On top of a driverless truck's mast, 1.7 m up, a navigation lidar and a beacon need a level base. Measured from the mast's axis, the mast offers M6 screw ports at ±16 mm both ways, and its cables come up in the middle through a 22 mm grommet. The lidar stands on three posts with M5 studs, 8 mm long, on a 110 mm circle. Four round pillars with M4 threads, at ±57 and ±33 mm, carry a sheet hood whose foot is 167 mm square and ends just above the base. A camera bracket sits on the mast's end with a collar 38 mm high, and lies flat against the base's underside. The whole weighs about 2 kg, and sees stops of 0.5 g. 150 a year.

A flat plate does it all, so it is laser-cut 6061 aluminium: weight at the top of a mast makes the truck easier to tip.

It is 170 mm square, stands out 1.5 mm all round the foot of the hood, and closes it from below.

The load hardly stresses it; the threads decide its thickness. At 8 mm the posts' studs engage over their full length and end flush with the underside.

The pillars are screwed from below with countersunk M4 heads, which leave the underside flat. The mast's four screws go through plain 6.6 mm holes from above, so one set of screws can clamp plate and camera bracket together.

The M5 holes are tapped after cutting, and the plate is tumbled and powder coated, with the M5 threads plugged, for the coat would keep the studs out.

CAD program (CadQuery, mm):

```python
"""Cage floor."""

import cadquery as cq

SIDES = (-1, 1)
CLEAR = {3: 3.4, 4: 4.5, 5: 5.5, 6: 6.6, 8: 9, 10: 11, 12: 13.5}
SUNK_HEAD = 2.24  # ISO 10642: head over thread
MAST_PORT = 16
MAST_WAY = 22
CAGE_FOOT = 170
CAGE_FLOOR_T = 8
POSTS = [(57, s * 33) for s in SIDES]
PILLARS = POSTS + [(-x, y) for x, y in POSTS]

result = (
    cq.Workplane("XY")
    .box(CAGE_FOOT, CAGE_FOOT, CAGE_FLOOR_T, centered=(True, True, False))
    .edges("|Z")
    .fillet(2)
    .faces(">Z")
    .workplane(origin=(0, 0, 0))
    .hole(MAST_WAY)
    .faces(">Z")
    .workplane(origin=(0, 0, 0))
    .rarray(2 * MAST_PORT, 2 * MAST_PORT, 2, 2)
    .hole(CLEAR[6])
    .faces(">Z")
    .workplane(origin=(0, 0, 0))
    .polarArray(110 / 2, 0, 360, 3)
    .hole(5)
    .faces("<Z")
    .workplane(origin=(0, 0, 0))
    .pushPoints(PILLARS)
    .cskHole(CLEAR[4], SUNK_HEAD * 4, 90)
)
```
